When a gate valve opens, its stem nut presses down with up to 56 kN. We need the screwed ring that carries the lower thrust bearing and closes the iron base around it. Heights are from the top face of the yoke below.

The base is threaded M80 × 1.5 from −4 to 5 mm, relieved up to 8 mm, and bored 71 mm above that. The bearing's washer, 52 to 70 mm in diameter, must rest at 10 mm, and the ring has to take up the bearings' end play. The nut, 50 mm across, turns inside the ring down to −3 mm and carries an O-ring at 3 mm that keeps water from the bearing. The ring goes in last, from below, over that O-ring. A brass-tipped M6 screw at 4.5 mm locks it from the side.

The yoke's recess has its floor at −5 mm, so nothing may project below that. Yearly need: 300.

The ring must hold 56 kN, adjust the bearings and close on the nut's O-ring. A plain turned part in S355 does this.

It is 14 mm high and fills the space from −4 to 10 mm. The thread ends 0.5 mm short of the base's step, so the ring tightens on the bearing and not on the step. About 8 mm of thread engage. Half of that height is metal at the pitch line: 56,000 / (π × 79 × 8 / 2) = 56 MPa in shear.

Above the thread a 70.95 mm pilot enters the 71 mm bore. It centres the ring better than the thread would, so the 50.2 mm hole stays even round the nut and its O-ring. Chamfers of 0.8 mm lead the ring over the O-ring.

Only 1 mm is left beneath it in the yoke's recess, too little for a hexagon. Two blind holes, 6 mm across on a 65 mm circle, take a pin spanner instead.

CAD program (CadQuery, mm):

```python
"""Thrust ring. Its lower face is at z = 0, 4 mm below the yoke's top face; THRUST_Z is from that top face."""

import cadquery as cq

SPIGOT_H = 4
RING_THREAD = 80
PILOT_H = 2
THRUST_D = 71
THRUST_Z = 10
NUT_D = 50


def turned(outside, inside):
    """A solid about z. Both profiles rise, as (diameter, height)."""
    outline = [(d / 2, z) for d, z in outside + inside[::-1]]
    return cq.Workplane("XZ").polyline(outline).close().revolve(360, (0, 0), (0, 1))


def plain(d, start, end):
    return [(d, start), (d, end)]


def eased(d, start, end, edge=0.5):
    """A chamfered length of shaft; with a negative edge, of bore."""
    return [(d - 2 * edge, start), (d, start + abs(edge)), (d, end - abs(edge)), (d - 2 * edge, end)]


RING_H = THRUST_Z + SPIGOT_H
THRUST_RING = (
    [
        *eased(RING_THREAD, 0, RING_H - PILOT_H - 0.5, 1),
        *plain(THRUST_D - 0.05, RING_H - PILOT_H - 0.5, RING_H - 0.3),
        (THRUST_D - 0.65, RING_H),
    ],
    eased(NUT_D + 0.2, 0, RING_H, -0.8),
)
SPANNER_HOLES = [(65 / 2, 0), (-65 / 2, 0)]

spanner_holes = cq.Workplane("XY").pushPoints(SPANNER_HOLES).circle(6 / 2).extrude(6)
lock = turned(*THRUST_RING).cut(spanner_holes)

result = lock
```
